- Carries a satellite antenna on top of a drone's mast.
- Datum: upper end face of the mast, a 5 mm laminate rod that stands upright.
- The antenna is a flat-bottomed disc, 55 mm across and 10 mm high, of 30 g. It sticks on with double-sided foam tape, centred on the rod.
- The antenna's lead leaves its underside 11 mm from the centre and runs down beside the mast; keep that way free.
- It holds a compass, so no magnetic material.
- Landing shocks reach twice the antenna's weight.
- Outdoors, -10 to 40 °C; 3,000 a year.

Tape needs area and the lead needs room, and the two meet at 11 mm from the centre. A disc 17 mm across ends at 8.5 mm, clear of the lead, and still gives 227 mm² for the tape. The shock load is only 0.6 N, so that is ample.

Below the disc a socket grips 11 mm of the rod. It is 9 mm across at the top and 8 mm at the mouth. The bore leaves 0.1 mm for glue and widens by 0.6° so that the core pulls out. The rod's end stops against the 2 mm disc, which sets the height without a jig.

PA6-GF30 is not magnetic and bonds well enough for this load. The whole part is round and tapers away from its top face. The mould parts there, opens straight and needs no slide. A 1 mm radius eases the corner under the disc.

The part in build123d (millimetres):

```python
"""Mast head."""

from math import radians, tan
from build123d import *

CORE_DRAFT = 0.6
GLUE_GAP = 0.1
MAST_D = 5
MAST_GRIP = 11
MAST_SOCKET_D = 9
SEAT_D, SEAT = 17, 2


def turned(*profile):
    """A solid of revolution about z from (radius, z) corners; a third number rounds that corner."""
    with BuildPart(mode=Mode.PRIVATE) as body:
        with BuildSketch(Plane.XZ) as section:
            Polygon(*[corner[:2] for corner in profile], align=None)
            for r, z, radius in (corner for corner in profile if len(corner) == 3):
                fillet(section.vertices().sort_by_distance(Vector(r, z))[0], radius)
        revolve(axis=Axis.Z)
    return body.part


def tube_seat(d, depth, draft=0):
    """The room for a bonded tube, from its shoulder at z = 0 to its chamfered mouth."""
    r = (d + GLUE_GAP) / 2
    mouth = r + depth * tan(radians(draft))
    return turned((0, 0), (r, 0), (mouth, depth - 0.5), (mouth + 0.5, depth), (0, depth))


r = MAST_SOCKET_D / 2
with BuildPart() as seat:
    add(turned((0, -MAST_GRIP), (r - 0.5, -MAST_GRIP), (r, 0, 1), (SEAT_D / 2 - 0.1, 0), (SEAT_D / 2, SEAT), (0, SEAT)))
    add(tube_seat(MAST_D, MAST_GRIP, CORE_DRAFT), rotation=(180, 0, 0), mode=Mode.SUBTRACT)

result = seat.part
```
